This shaft carries a handwheel's torque, limited to 1.1 N m, down through an actuator's cover to a clutch. Zero is the top of the cover's 8 mm bush; all depths are below it. The wheel rests there and has a socket 5.5 mm across flats, 2.5 mm deep above zero, clamped by an M3 screw. An O-ring of 7.8 mm bore lies under the bush. The cover's boss ends at 8.5 mm, and a spring 12 mm across, 13 mm long, pushes down from it. From below, a 4.92 mm clutch shaft reaches up to 44 mm, or 39.6 mm when lifted, with a 4.7 mm spring on its end that needs a seat at 26 mm. Its cross pin, 2 mm thick and 8 mm long, rises until its top is at 47.4 mm. It must be free below 49.2 mm, and if it misses its engagement, the hand shaft must give way upward and then drop in. Rain reaches the top; make 5,000 a year.

Engagement at any angle comes first. Two crossed slots, 2.5 mm wide, cut the lower end at 49.2 mm, so the 2 mm pin finds one within a quarter turn. The pin enters 1.8 mm; the slots are 2.2 mm deep. If it misses, the shaft lifts against the outer spring, up to 2.2 mm, where a 9.3 mm shoulder meets the boss.

It is turned from 17-4PH, a hard stainless that suits the wet upper end and the sealed journal. A 5.1 mm bore takes the clutch shaft and its spring, ending at the 26 mm seat. A 12 mm collar carries the outer spring.

The journal is 7.96 mm. Above it, a 20° lead-in with a rounded edge narrows to a 7.3 mm nose, which passes the O-ring without touching and lets the journal open it gently. The nose has flats 5.38 mm apart for the wheel and an M3 thread down its middle. Between flats and thread 1.2 mm of metal is left.

The part in CadQuery (millimetres):

```python
"""Hand shaft. If the cross pin misses the slots it lifts this shaft against its spring, which drops it on within a quarter turn.

z points up from the actuator's mounting face; the top of the cover's bush, the brief's zero, is at z = 108.
"""

from math import radians, tan
import cadquery as cq

PLAY = 0.04
M3_DEEP = 6.5
HUB_WELL_Z = 107
HAND_BOSS_Z = 99.5
SHAFT_EDGE = 0.3
CLUTCH_Z = (32, 40.2, 42.4)
MOTOR_PINION_Z = (35, 39.7, 42.4)
DOG_D, DOG_SLOT, DOG_Z, DOG_BITE, NEUTRAL = 2, 2.5, 55.2, 1.8, 0.4  # the cross pin meets the hand shaft only after the motor is out of mesh
LIFT = MOTOR_PINION_Z[2] - CLUTCH_Z[1] + NEUTRAL + DOG_BITE
HAND_D, HAND_Z, HAND_BORE, HAND_MOUTH, HAND_FLATS = 8, (DOG_Z + DOG_D / 2 + LIFT - DOG_BITE, 110.5), 5.1, 6.1, 5.5
HAND_SPRING_Z, HAND_COLLAR_Z, HAND_RISE = 82, (85, 86.5), DOG_BITE + 0.4
NOSE_D, NOSE_FLATS = 7.3, HAND_FLATS - 0.12  # the hand shaft's end passes its O-ring untouched and slips into the wheel
SEAL_LEAD, SEAL_LEAD_R = 20, 1  # ISO 3601-2 lead-in: its angle and rounded edge

WHEEL_HUB_Z = HUB_WELL_Z + 1
NOSE_Z = WHEEL_HUB_Z - 0.2
SEAL_LEAD_Z = NOSE_Z - (HAND_D - PLAY - NOSE_D) / 2 / tan(radians(SEAL_LEAD))

# The stepped shaft as (radius, z)
profile = [
    (0, HAND_Z[0]),
    (HAND_D / 2, HAND_Z[0]),
    (HAND_D / 2, HAND_COLLAR_Z[0]),
    (12 / 2, HAND_COLLAR_Z[0]),
    (12 / 2, HAND_COLLAR_Z[1]),
    (9.3 / 2, HAND_COLLAR_Z[1]),
    (9.3 / 2, HAND_BOSS_Z - HAND_RISE),
    ((HAND_D - PLAY) / 2, HAND_BOSS_Z - HAND_RISE),
    ((HAND_D - PLAY) / 2, SEAL_LEAD_Z),
    (NOSE_D / 2, NOSE_Z),
    (NOSE_D / 2, HAND_Z[1]),
    (0, HAND_Z[1]),
]

# Two slots across the lower end, for the cross pin
slot = cq.Workplane("XY", origin=(0, 0, HAND_Z[0])).box(10, DOG_SLOT, HAND_RISE, centered=(True, True, False))
slots = slot.union(slot.rotate((0, 0, 0), (0, 0, 1), 90))

# What a cutter takes off the nose to leave two flats
flats = (
    cq.Workplane("XY", origin=(0, 0, NOSE_Z))
    .rect(40, 40)
    .rect(10, NOSE_FLATS)
    .extrude(HAND_Z[1] - NOSE_Z)
)

result = (
    cq.Workplane("XZ")
    .polyline(profile)
    .close()
    .revolve(360, (0, 0, 0), (0, 1, 0))
    .faces("<Z or >Z")
    .edges()
    .chamfer(SHAFT_EDGE)
    .edges("%CIRCLE")
    .filter(lambda e: abs(e.Center().z - SEAL_LEAD_Z) < 1e-3)
    .fillet(SEAL_LEAD_R)
    .faces("<Z")
    .workplane(origin=(0, 0, 0))
    .cskHole(HAND_BORE, HAND_MOUTH, 90, depth=HAND_SPRING_Z - HAND_Z[0])
    .faces(">Z")
    .workplane(origin=(0, 0, 0))
    .hole(3, M3_DEEP + 0.5)
    .cut(slots)
    .cut(flats)
)
```
